An 18 kg lamp unit is set down by hand into a cart's drum, and this part is what it lands on. Its six soft feet, 18 mm across at the sole, stand on a 123 mm radius at any angle. From the drum's axis, three 12 mm pillars carry the part from below at 140 mm, at 45, 160 and 290 degrees, with M6 threads in their ends. Six guide rails stand on it every 60 degrees from 45; each is held from below by two M4 screws, 151.5 mm out and 7 mm to either side of the rail's middle. The drum has a 321 mm bore, may be 0.8 mm a side out of round, and has a weld bead inside at 35 degrees. It's dry indoors, and we build 200 a year.

The feet can land at any angle, so the seat is a full flat ring. I cut it by laser from 4 mm 5052 sheet, with all its holes in the same cut; indoors it can stay bare.

The longest span, between the pillars at 160 and 290 degrees, is about 303 mm along the ring and carries 175 x 130 / 360 = 63 N. As a straight beam that gives 63 x 303 / 8 = 2.4 N m, or about 21 MPa over the 43 by 4 mm left beside a rail's screw hole. The curve adds some twist, but there is ample margin for a hard landing.

The outside is 315 mm, 3 mm clear of the drum, with a relief for the weld bead. The 220 mm bore ends 4 mm inside the soles and removes metal that carries nothing. Three 6.6 mm holes take the pillar screws and twelve of 4.5 mm the rail screws.

CAD program (build123d, mm):

```python
"""Seat shelf."""

from math import cos, radians, sin
from build123d import *

CLEARANCE = {3: 3.4, 4: 4.5, 5: 5.5, 6: 6.6, 8: 9}


def polar(radius, angle):
    return radius * cos(radians(angle)), radius * sin(radians(angle))


def spot(place, x=0, y=0, z=0):
    """Where a point of a placed piece lies."""
    return [round(v, 3) for v in (place * Pos(x, y, z)).position]


RAIL_ANGLES = range(45, 360, 60)
DRUM_R = 162.5
DRUM_T = 2
DRUM_BORE = DRUM_R - DRUM_T
DRUM_SEAM = 35
SEAM_RELIEF = 7
SHELF_T = 4
SHELF_BORE = 220
DISC_R = DRUM_BORE - 3
PILLARS = [polar(140, a) for a in (45, 160, 290)]
RAIL_FOOT_R = 151.5
RAIL_FOOT = (-7, 7)
RAIL_SCREWS = [tuple(spot(Rot(0, 0, a), RAIL_FOOT_R, y)[:2]) for a in RAIL_ANGLES for y in RAIL_FOOT]


def frame_disc(bore):
    """A ring inside the drum, with holes for the pillars and a relief for the bead of the drum's seam."""
    with BuildSketch() as disc:
        Circle(DISC_R)
        Circle(bore / 2, mode=Mode.SUBTRACT)
        with Locations(polar(DRUM_R, DRUM_SEAM)):
            Circle(SEAM_RELIEF, mode=Mode.SUBTRACT)
        with Locations(*PILLARS):
            Circle(CLEARANCE[6] / 2, mode=Mode.SUBTRACT)
    return disc.sketch


# The ring on which the emitter's feet stand
with BuildPart() as shelf:
    with BuildSketch():
        add(frame_disc(SHELF_BORE))
        with Locations(*RAIL_SCREWS):
            Circle(CLEARANCE[4] / 2, mode=Mode.SUBTRACT)
    extrude(amount=SHELF_T)

result = shelf.part
```
